Two of these hold up the rear of a steering-servo shelf in a small indoor robot, so 400 are needed a year. Each stands between a 4.76 mm floor plate and the underside of the 6.35 mm shelf, 65 mm above it, and meets one 5.5 mm hole in each plate, both on the same vertical axis. The steering linkage can push the shelf sideways with 270 N in either direction; assume that the two supports take all of it.

The gap fixes the length at 65 mm, and the load is mostly sideways. I saw the post from 20 x 20 mm slotted 6063 profile, a stock section that needs no machining on its sides.

An M5 thread is tapped 15 mm deep into the core hole at each end, so one M5x16 screw through each plate holds it. The screw reaches 11 mm into the lower end and nearly 10 mm into the upper one.

If a post took its 135 N as a free-standing column, its foot would see 135 x 65 = 8.8 N m. The foot tips over an edge 10 mm from the screw, so the screw pulls 880 N, which is modest for M5. A thinner spacer would have a shorter lever there and load the screw more. The cut ends are square and bear directly on the plates. The post is anodised.

The model, in CadQuery:

```python
"""Beam post."""

import cadquery as cq

PITCH = {3: 0.5, 4: 0.7, 5: 0.8, 8: 1.25, 10: 1.5, 12: 1.75}
FLOOR_Z = 55
POST_THREAD = 15
BEAM_Z = 120

SLOT_SIDE = [(3.1, 10), (3.1, 8.2), (5.5, 8.2), (5.5, 6.6), (2.8, 3.9)]  # 2020 profile, slot 6
POST_QUARTER = [(10, 9), (9.7, 9.7), (9, 10), *SLOT_SIDE, *[(-x, y) for x, y in reversed(SLOT_SIDE)]]
POST_SECTION = [(x * c - y * s, x * s + y * c) for c, s in ((1, 0), (0, 1), (-1, 0), (0, -1)) for x, y in POST_QUARTER]
POST_CORE = 5 - PITCH[5]
length = BEAM_Z - FLOOR_Z

post = (
    cq.Workplane("XY")
    .polyline(POST_SECTION)
    .close()
    .moveTo(0, 0)
    .circle(POST_CORE / 2)
    .extrude(length)
    .faces(">Z")
    .workplane(origin=(0, 0, length))
    .hole(5, POST_THREAD)
    .faces("<Z")
    .workplane(origin=(0, 0, 0))
    .hole(5, POST_THREAD)
)

result = post
```
